- Ten of these carry the two track frames of a 213 kg laden robot; 1,000 a year.
- Datum: the outer face of the 4 mm doubler on the hull's wall, with the distance measured outward.
- Hull end: an M12 bolt comes through the wall from inside and reaches 16.5 mm into the part.
- Track frame: two 3 mm steel plates with 15 mm holes. The inner plate's near face is at 50 mm, the outer plate's far face at 118. A tube of 14.2 bore keeps them 62 mm apart.
- Outside, a 2.5 mm washer and an M14 locking nut 17 mm high clamp the plates and the tube.
- Load: 3 g shared by ten, about 630 N across the part, acting at 84 mm.
- It must be held against turning while the M12 is tightened. Mud and water all round.

This is a short cantilever, so the metal belongs at the hull. I turn it from C45 bright bar: 22 mm across for the first 50 mm, then 14 mm out to 150. The step is the shoulder on which the inner plate is clamped.

At the hull the moment is 630 × 84 = 53 N m. The 22 mm section, less the M12 thread, has 953 mm³: 56 MPa. At the shoulder 630 × 34 = 21 N m remains, and the 14 mm shank alone would see 80 MPa, even if the clamped tube gave no help. C45 bears both easily.

The M12 thread is 25 mm deep, so the bolt can't bottom. The M14 thread starts at 116 mm, 2 mm inside the outer plate's far face, so the nut always draws tight. Two flats, 19 mm across and 12 wide, are milled at 40 mm, where a spanner fits between hull and frame. Zinc plating protects it.

CAD program (CadQuery, mm):

```python
"""Frame stud."""

import cadquery as cq

SIDES = (1, -1)
WALL_T = 3
PITCH = {3: 0.5, 4: 0.7, 5: 0.8, 6: 1, 8: 1.25, 12: 1.75, 14: 2}
HULL_X = 215
DOUBLER_T = 4
TRACK_X = 303
FRAME_W = 62
PLATE_T = WALL_T
PLATE_X = FRAME_W / 2 + PLATE_T
STUD_D, STUD_BODY, STUD_NECK, STUD_TIP = 14, 22, TRACK_X - PLATE_X - HULL_X - DOUBLER_T, 32
STUD_FLATS = (19, 40, 12)  # for a spanner: across, place and width


def tapped(body, d, depth):
    """Cuts a blind thread into the face at z = 0, upward; the drill goes three pitches deeper."""
    thread = cq.Workplane("XY").circle(d / 2).extrude(depth)
    drill = cq.Workplane("XY").circle((d - PITCH[d]) / 2).extrude(depth + 3 * PITCH[d])
    return body.cut(thread).cut(drill)


def flats(body, across, z, width):
    """Cuts two flats, toward +x and -x, on a shaft along z."""
    cutters = (
        cq.Workplane("XY", origin=(0, 0, z))
        .pushPoints([(s * across, 0) for s in SIDES])
        .box(across, 2 * across, width)
    )
    return body.cut(cutters)


STUD_END = STUD_NECK + 2 * PLATE_X + STUD_TIP

stud = (
    cq.Workplane("XZ")
    .polyline([
        (0, 0),
        (STUD_BODY / 2 - 0.5, 0),
        (STUD_BODY / 2, 0.5),
        (STUD_BODY / 2, STUD_NECK - 0.5),
        (STUD_BODY / 2 - 0.5, STUD_NECK),
        (STUD_D / 2, STUD_NECK),
        (STUD_D / 2, STUD_END - 1.3),
        (STUD_D / 2 - 1.3, STUD_END),
        (2, STUD_END),
        (0, STUD_END - 3.5),
    ])
    .close()
    .revolve(360, (0, 0, 0), (0, 1, 0))
)
stud = tapped(stud, 12, 25)
stud = flats(stud, *STUD_FLATS)

result = stud
```
